A picture light's head is a thin steel tube, clamped beside its hinge barrel. This piece sits between them and keeps them parallel.

- Tube: 25.4 mm outside, its axis 20 mm from the hinge axis.
- Barrel: 11.5 mm outside. Only its middle 20.8 mm turns with the head; the ends, of the same diameter, stand still.
- A hollow 6 mm stem runs from the barrel's middle through this piece into the tube and clamps all three with about 2 kN.
- Two fixed arms, 6 mm across, leave the barrel square to its axis, 18 mm either side of the middle. At the head's upper stop they stand 62 degrees from the line between hinge and tube, and nothing may touch them.
- A 10 N push at the tube's end, 340 mm out, mustn't rock it.
- Polished brass look, dry rooms.
- 20,000 a year.

The gap between tube and barrel is only 20 - 12.7 - 5.75 = 1.55 mm, and both sides need a hollow to fit. That shape suits a zinc die casting, plated to match. It parts along one plane, with 2 degrees of draft on the rim, on the barrel's seat and in the 6.3 mm stem hole.

The tube's side is hollowed over the full 42 mm. The 10 N push makes 3,400 N mm, or 340 N at the end of the shorter seat, on the barrel, 10 mm out; the 2 kN clamp holds it down easily.

The barrel's side grips over only 20 mm, so it touches nothing but the turning middle. Beyond that the wings stand 0.3 mm clear of the fixed ends.

The wings reach as far out as the arms, so their undersides slope away at 56 degrees from the line between hinge and tube. At the upper stop 0.49 mm remains. The width is kept to 10.5 mm.

The part in CadQuery (millimetres):

```python
"""Saddle."""

from math import radians, tan
import cadquery as cq

BARREL_D = 11.5
TUBE_D = 25.4
HEAD_OFFSET = 20
NIPPLE_HOLE = 6.3
SADDLE_L, SADDLE_W, SADDLE_TOP, DRAFT = 42, 10.5, 1.5, 2
CRADLE_L, CRADLE_H, WING_ANGLE = 20, 3.5, 56
SADDLE_Z = 7.1  # its parting, from the hinge axis
PLAY = 0.3

half = SADDLE_W / 2
saddle = cq.Workplane("XY").rect(SADDLE_L, SADDLE_W).extrude(SADDLE_TOP, taper=DRAFT)

# The wings back the tube, and clear the end knuckles and the arms
wings = (
    cq.Workplane("YZ")
    .polyline([(-half, 0), (0, -half / tan(radians(WING_ANGLE))), (half, 0)])
    .close()
    .extrude(SADDLE_L / 2, both=True)
)
clearance = (
    cq.Workplane("YZ")
    .moveTo(0, -SADDLE_Z)
    .circle(BARREL_D / 2 + PLAY)
    .extrude(SADDLE_L, both=True)
)
cradle = (
    cq.Workplane("XY")
    .rect(CRADLE_L, SADDLE_W)
    .extrude(CRADLE_H, taper=DRAFT)
    .mirror("XY")
)
tube = (
    cq.Workplane("YZ")
    .moveTo(0, HEAD_OFFSET - SADDLE_Z)
    .circle(TUBE_D / 2)
    .extrude(SADDLE_L, both=True)
)
barrel = (
    cq.Workplane("YZ")
    .moveTo(0, -SADDLE_Z)
    .circle(BARREL_D / 2)
    .extrude(SADDLE_L, both=True)
)

# The nipple hole widens both ways from the parting
mouth = NIPPLE_HOLE / 2 + CRADLE_H * tan(radians(DRAFT))
nipple_hole = (
    cq.Workplane("XZ")
    .polyline([
        (0, -CRADLE_H),
        (mouth, -CRADLE_H),
        (NIPPLE_HOLE / 2, 0),
        (mouth, CRADLE_H),
        (0, CRADLE_H),
    ])
    .close()
    .revolve(360, (0, 0, 0), (0, 1, 0))
)

result = (
    saddle.union(wings.cut(clearance))
    .union(cradle)
    .cut(tube)
    .cut(barrel)
    .cut(nipple_hole)
)
```
